Driven end of a dredging auger, 40 a year. It joins the auger's tube to its bearing and chain sprocket.

Measure outward from the tube's end face. The tube is S355, 60 mm outside, with a 51 mm bore 62 deep. From 10 to 36 sits a hardened seal sleeve, bore 40. From 36 to 59 sits a 22208 spherical roller bearing, bore 40, which locates the auger endways. From 59 to 111 comes the sprocket's hub, bore 40, with a 12 x 8 x 45 key; a washer and an M8 end screw pull the hub, ring and sleeve together.

At a jam the torque is 390 N m, and the chain pulls 6.4 kN sideways at 88 mm. Speed is about 117 r/min, reversible. Slurry reaches the tube's end; the sprocket runs in oil. Sleeve and bearing get replaced in service.

The chain's pull overhangs the bearing's middle by 40.5 mm: 6.4 kN × 40.5 = 259 N m. On a 40 mm shaft that bends with 41 MPa, and 390 N m twists with 31 MPa, together about 68 MPa. The key's flank is worse, at 390 / 0.02 = 19.5 kN on 4.08 × 33 mm, or 145 MPa; the seat is 5 deep at its middle, but the shaft's round leaves its walls only 4.08. C45 takes that with more in hand than S355 if the bar is ordered quenched and tempered: it then yields at 370 MPa in this size, against about 330. Merely normalised it yields at 305.

A collar, 60 across and 10 wide, gives the sleeve and bearing their stop. The journal is ground to 40.01, so that the inner ring does not creep. Outside the bearing the shaft drops to 39.96 and the sprocket slides on. It ends at 110, 1 mm inside the hub, so the washer clamps the hub and not the shaft.

A plug 60 mm long fits the tube's bore and keeps the two in line; a 3 mm bevel takes the weld. C45 must be preheated for it. The stub is turned, the keyseat milled and the end tapped M8.

CAD program (FreeCAD, mm):

```python
"""Drive stub. z runs along the auger's axis: the tube's end face is at z = -258, and outward, to the sprocket, is -z."""

import math
import FreeCAD as App
import Part
from FreeCAD import Vector

LEFT = Vector(1, 0, 0)
UP = Vector(0, 0, 1)
COARSE = {3: 0.5, 4: 0.7, 5: 0.8, 6: 1, 8: 1.25, 10: 1.5, 12: 1.75, 16: 2, 20: 2.5}  # ISO 261
KEY = {20: (6, 6, 3.5, 12.8), 25: (8, 7, 4, 15.8), 32: (10, 8, 5, 19.3), 40: (12, 8, 5, 23.3)}  # DIN 6885: width, height, seat depth, hub reach
SLIP = 0.04  # taken off a shaft that slides into its hub
SHAFT_GRIP = 0.01

TUBE_D = 60
TUBE_XS = (-258, 254)
DRIVE_BEARING_X = -317
COLLAR_WIDTH = 10
PLUG_D = 51
PLUG_LENGTH = 60
DRIVE_COLLAR_X = TUBE_XS[0] - COLLAR_WIDTH
# Steps are (diameter, from, to); bevels are the larger chamfers outside, by their z.
DRIVE_STUB = [(40 - SLIP, -368, DRIVE_BEARING_X + 0.5),
              (40 + SHAFT_GRIP, DRIVE_BEARING_X + 0.5, DRIVE_COLLAR_X),
              (TUBE_D, DRIVE_COLLAR_X, TUBE_XS[0]),
              (PLUG_D - SLIP, TUBE_XS[0], TUBE_XS[0] + PLUG_LENGTH)]
BEVELS = {TUBE_XS[0]: 3}
AUGER_KEY = (-343.5, 45)


def contour(steps, chamfer, bevels):
    """(r, z) along a row of steps, with every outer corner chamfered."""
    points = []
    for k, (d, z0, z1) in enumerate(steps):
        r = d / 2
        rises = [r - steps[j][0] / 2 if 0 <= j < len(steps) else r for j in (k - 1, k + 1)]
        c0, c1 = (max(min(bevels.get(z, chamfer), rise), 0) for z, rise in zip((z0, z1), rises))
        points += [(r - c0, z0), (r, z0 + c0), (r, z1 - c1), (r - c1, z1)]
    return [p for k, p in enumerate(points) if not k or math.dist(p, points[k - 1]) > 1e-6]


def turned(points):
    """A solid of revolution about z from its (r, z) contour, closed along the axis."""
    points = [(0, points[0][1])] + points + [(0, points[-1][1])]
    corners = [Vector(r, 0, z) for r, z in points]
    section = Part.Face(Part.makePolygon(corners + corners[:1]))
    return section.revolve(Vector(0, 0, 0), UP, 360)


def tapped(at, d, thread):
    """What drill and tap take out of a blind hole that runs up from `at`."""
    pitch = COARSE[d]
    r = round(d - pitch + 0.024, 1) / 2
    depth = thread + 3 * pitch
    tip = depth + 0.6 * (r - 0.1)
    cutter = turned([(d / 2, -1), (d / 2, thread), (r, thread), (r, depth), (0.1, tip)])
    return cutter.translated(at)


def key_seat(shaft, middle, length):
    """A round-ended key on the floor of its seat, on the +x side of a shaft."""
    width, height, depth, _ = KEY[shaft]
    x = shaft / 2 - depth
    r = width / 2
    z0, z1 = middle - length / 2, middle + length / 2
    a, b = Vector(x, -r, z0 + r), Vector(x, r, z0 + r)
    c, d = Vector(x, r, z1 - r), Vector(x, -r, z1 - r)
    outline = Part.Wire([
        Part.Arc(a, Vector(x, 0, z0), b).toShape(),
        Part.LineSegment(b, c).toShape(),
        Part.Arc(c, Vector(x, 0, z1), d).toShape(),
        Part.LineSegment(d, a).toShape(),
    ])
    return Part.Face(outline).extrude(LEFT * height)


stub = turned(contour(DRIVE_STUB, 0.5, BEVELS))
stub = stub.cut(key_seat(40, *AUGER_KEY))
stub = stub.cut(tapped(Vector(0, 0, DRIVE_STUB[0][1]), 8, 19))

result = stub
Part.show(result)
```
